- One of two arms that hold the front bumper bar of an orchard cart.
- Datum: the centre of the foot plate's front face. The arm stands square on it.
- The bar is a steel tube 30 mm across. It lies level, crosswise to the arm, with its axis 109 mm in front of the datum.
- The steel foot plate is 94 mm wide and 44 high, with an 8 mm vent hole at the datum. Its two M10 bolts sit 32 mm to each side, on washers 20 across, and a spanner must reach them.
- A person leaning on the bar's end puts 540 N downward on this arm at the bar's axis. Driving squarely against a trunk puts 1.3 kN along it.
- In a harder crash on the bar's end the bumper may bend; it is replaced as a unit.
- Outdoors, mud and spray. 200 a year.

Bending at the foot governs: 540 N × 109 mm = 59 N·m. A 25 × 2 mm tube of S235 has a section modulus of 770 mm³, so it sees 76 MPa against a yield of 235. The 1.3 kN push adds only 9 MPa.

At 25 mm the tube is a little narrower than the bar, so its whole end can sit on the bar's curve. It also leaves 9.5 mm to the washers on each side, for the weld and the spanner.

The tube is sawn square at the foot and notched to a 15 mm radius at the bar. The notch reaches 94 mm from the foot at the sides and about 101 above and below. That gives a close joint for welding all round, with no gusset. Steel welds directly to both neighbours, and the vent in the foot lets the hot air out of the closed tube.

CAD program (build123d, mm):

```python
"""Bumper arm. It runs along x from the datum; the bar crosses along z, so here z is level and y is upright."""

from build123d import *

TUB_Y = 505
BAR_D = 30
BAR_WALL = 2
BAR_Y = -620
ARM_D = 25
FOOT_T = 6
ARM_L = -BAR_Y - TUB_Y - FOOT_T  # from the foot to the bar's axis


def ring(d, wall, plane=Plane.XY):
    with BuildSketch(plane) as section:
        Circle(d / 2)
        Circle(d / 2 - wall, mode=Mode.SUBTRACT)
    return section.sketch


d = ARM_D
wall = BAR_WALL
length = ARM_L
crossing = BAR_D

with BuildPart() as tube:
    extrude(ring(d, wall, Plane.YZ), length - crossing / 4)
    with Locations((length, 0, 0)):
        Cylinder(crossing / 2, 2 * d, mode=Mode.SUBTRACT)

result = tube.part
```
